This plate closes the 184 mm round opening in the floor of a delivery drone's thin plastic body. It lies against the floor from outside and ties legs, inner frame and power board together.

Positions in mm from the body's centre, x along the skids:
- Leg clamps below: M4 screws at x ±66 and ±88, y ±78. Each of the four clamp faces, 33 x 40, pushes up with up to 280 N in a hard landing.
- Frame ribs above: six M3 screws, at (119, 9) turned by 30°, 90° and so on.
- Threaded pillars, M3: (±72, ±24).
- Power board at 22 V, on M3 pillars 10 mm high: radius 43 at 60°, 180° and 300°, and at (-53, 71) and (-11, 71).
- Cable grommet for a 12 mm hole in a 2 mm panel: (56, -24).
- Light rain. 50 a year.

The plate has to join many screws in one plane and lie 10 mm under a board at battery voltage. I choose phenolic laminate because it insulates, and a dropped screw or wet film on it is less dangerous than on metal.

It is 2 mm thick, as the grommet asks. The landing load doesn't bend it much: each clamp presses it against the floor and frame above, at 280 N / (33 x 40 mm) = 0.2 MPa.

The outline is a plain disc of 264 mm. That covers the opening with 40 mm to spare all round and leaves 14 mm from the centres of the outermost leg screws to the edge. I leave out lightening holes, since they would let rain in.

All holes are round and go straight through: 4.5 mm for M4, 3.4 mm for M3 and 12 mm for the grommet. One set-up on a router makes them and cuts the edge from sheet, so 50 a year need no tooling.

The model, in CadQuery:

```python
"""Belly plate."""

import math
import cadquery as cq

CLEAR = {2.2: 2.4, 2.5: 2.9, 3: 3.4, 4: 4.5}  # clearance holes by screw size
GROMMET_HOLE = 12
ARM_ANGLES = range(30, 360, 60)
PLATE_T = 2
BELLY_R = 132
RIB_SCREW = (119, 9)
MAIN_PLUG_AT = (-32, 71)
MAIN_SCREW_X = 21
STANDOFF_X = 72
STANDOFF_Y = 24
STANDOFFS = [(x, y) for x in (-STANDOFF_X, STANDOFF_X) for y in (-STANDOFF_Y, STANDOFF_Y)]
POWER_SCREW_R = 43
POWER_SCREW_ANGLES = (60, 180, 300)
CARGO_CABLE_AT = (56, -24)
LEG_X = 77
CLAMP_Y = 78
CLAMP_SCREW_X = 11


def polar(r, angle):
    return r * math.cos(math.radians(angle)), r * math.sin(math.radians(angle))


LEG_SCREWS = [(x + dx, y) for y in (-CLAMP_Y, CLAMP_Y) for x in (-LEG_X, LEG_X) for dx in (-CLAMP_SCREW_X, CLAMP_SCREW_X)]
RIB_SCREW_ANGLE = math.degrees(math.atan2(RIB_SCREW[1], RIB_SCREW[0]))
RIB_SCREWS = [polar(math.hypot(*RIB_SCREW), RIB_SCREW_ANGLE + a) for a in ARM_ANGLES]
POWER_SCREWS = [polar(POWER_SCREW_R, a) for a in POWER_SCREW_ANGLES]
PLUG_SCREWS = [(MAIN_PLUG_AT[0] + x, MAIN_PLUG_AT[1]) for x in (-MAIN_SCREW_X, MAIN_SCREW_X)]
BELLY_HOLES = {CLEAR[3]: RIB_SCREWS + STANDOFFS + POWER_SCREWS + PLUG_SCREWS, CLEAR[4]: LEG_SCREWS, GROMMET_HOLE: [CARGO_CABLE_AT]}

plate = cq.Workplane("XY").circle(BELLY_R).extrude(PLATE_T)
for d, places in BELLY_HOLES.items():
    plate = plate.faces(">Z").workplane(origin=(0, 0, 0)).pushPoints(places).hole(d)

result = plate
```
